Between the copper and the steel of a servo motor's stator something must insulate each slot. Datum: the stator's axis and the slot's middle line.
- Teeth 4.8 wide stand 40° apart. The slot's floor is flat, 21.5 from the axis, with 0.5 corners. The backs of the tooth tips lie 14.7 from the axis, measured along each tooth. The mouth is 2 wide.
- The core is 52 long, with a 1.2 insulating plate of the same slot shape on each end.
- The part slides in endways before winding. A needle 1.2 thick then works through the mouth and must not catch on it.
- Supply 460 V; winding near 120 °C in continuous duty.
- Every bit of thickness costs copper.
- 90,000 a year.

A thin film, folded to the slot, takes the least room from the copper. I use 0.25 mm PET, cut flat on a steel-rule die and folded hot over a form, so it keeps its shape and slides in without springing open.

Four folds follow the floor corners and the tooth tips, with 0.3 inside radius. The two lips reach 2 mm over the backs of the tips and stop 0.9 from the slot's middle. They cover the steel edges there and still leave 1.8 for the 1.2 needle.

The length is 54.4, the core plus both end plates, so no steel edge is bare where the wire turns out of the slot.

The weak point is heat: PET film suits about 130 °C in long service, which leaves only some 10 K over the winding's temperature.

The part in build123d (millimetres):

```python
"""Slot liner."""

from math import cos, radians, sin
from build123d import *

LAMINATION_T = 0.5
LAMINATIONS = 104
STACK_L = LAMINATION_T * LAMINATIONS
TEETH = 9
TOOTH_PITCH = 360 / TEETH
TOOTH_W = 4.8
SHOE_AT = 14.7
SLOT_FLOOR = 21.5
LINER_T, LINER_R, LINER_LIP = 0.25, 0.3, 2
CAP_T = 1.2


def turned_by(point, angle):
    return Vector(*point).rotate(Axis.Z, angle)


def rounded_outline(corners):
    """A sketch through (x, y, corner radius) points."""
    with BuildSketch() as outline:
        Polygon(*[(x, y) for x, y, _ in corners], align=None)
        for x, y, r in corners:
            if r:
                fillet(outline.vertices().sort_by_distance((x, y, 0))[0], r)
    return outline.sketch


def beside_tooth(along, across):
    """A point of the slot on x, measured along and across the tooth below it."""
    point = turned_by((along, across), -TOOTH_PITCH / 2)
    return point.X, point.Y


HALF_COS, HALF_SIN = cos(radians(TOOTH_PITCH / 2)), sin(radians(TOOTH_PITCH / 2))


def along_tooth(x, across):
    """How far along a tooth a point lies that has this x in the slot beside it."""
    return (x - across * HALF_SIN) / HALF_COS


def slot_wall(inset, radius):
    """Corners of a slot's lower half, at the shoe and at the floor, set in by inset."""
    flank = TOOTH_W / 2 + inset
    return [(*beside_tooth(along, flank), radius) for along in (SHOE_AT + inset, along_tooth(SLOT_FLOOR - inset, flank))]


def both_sides(half):
    return half + [(x, -y, r) for x, y, r in half[::-1]]


LINER_L = STACK_L + 2 * CAP_T


def liner_faces():
    """Corners of the liner's outer and inner face, from lip to lip; the lips end over the shoes' tips."""
    return [both_sides([(*beside_tooth(SHOE_AT + inset, TOOTH_W / 2 + LINER_LIP), 0), *slot_wall(inset, LINER_R + LINER_T - inset)]) for inset in (0, LINER_T)]


outer, inner = liner_faces()
with BuildPart() as liner:
    extrude(rounded_outline(outer + inner[::-1]), amount=LINER_L, dir=(0, 0, 1))

result = liner.part
```
